Battery cabinets on our site machine have a lift-off door: a flat steel sheet, 3 mm thick and about 4 kg, which stands on the cabinet's floor against its side. One screw holds it near the top, 433 mm above the floor. Lower down, the side is open between two posts, whose corners are rounded to a radius of 8 mm; the door laps one post by 4 mm and the other by 2. A stop for the battery, 25 mm high and 200 mm long, is welded to the floor 6 mm behind the door. Something has to hold the bottom edge, and keep the door from falling on the fitter's feet once the screw is out.

For this the steel floor has a ledge 285 mm long, which sticks out 8 mm beyond the cabinet's side. The door stands on the ledge's inner part. The door must go in and out by hand, straight up, without tools at the bottom. There is free space outside the ledge. Rain runs down the door.

Two per machine, 80 a year.

A plain upright strip on the ledge does the job: the door drops in behind it. Of the ledge's 8 mm the door takes 3, and I leave 1 mm of play so that a painted door still slides. That leaves 4 mm for the strip, which is flush with the ledge's edge and runs its full 285 mm.

The height is a balance. The door has to be lifted clear of the strip, but a low strip lets it lean too far. At 32 mm, the 1 mm of play alone lets the door lean 1 in 32, about 14 mm at the screw. Its foot can also slip in on the posts' rounded corners, by up to 1.8 mm when it laps both by 3. That makes 2.8 in 32, about 38 mm at the screw. The strip and the posts still hold it there. But nothing keeps the loose door from sliding along the ledge, and 2 mm can take it off one post. That side of its foot then slips in until it meets the battery's stop. The other post still holds its side, so at the strip's end there the foot is in by 2.2 mm. That makes 3.2 in 32, about 44 mm at the screw. The strip, the stop and that post hold it, so it stays standing when the screw is out.

The strip is laser-cut from S355 and welded to the floor. The ends of the gap stay open, so rain can run out.

The part in OpenSCAD (millimetres):

```openscad
// Door lip, drawn lying down: y is its height above the floor, z its thickness; x runs along the ledge, which begins at 170 on the machine.

$fn = 96;

door_lip = [170, 455, 32, 4];  // x from, x to, height, thickness

module door_lip() {
    translate([door_lip[0], 0, -door_lip[3] / 2])
        cube([door_lip[1] - door_lip[0], door_lip[2], door_lip[3]]);
}

door_lip();
```
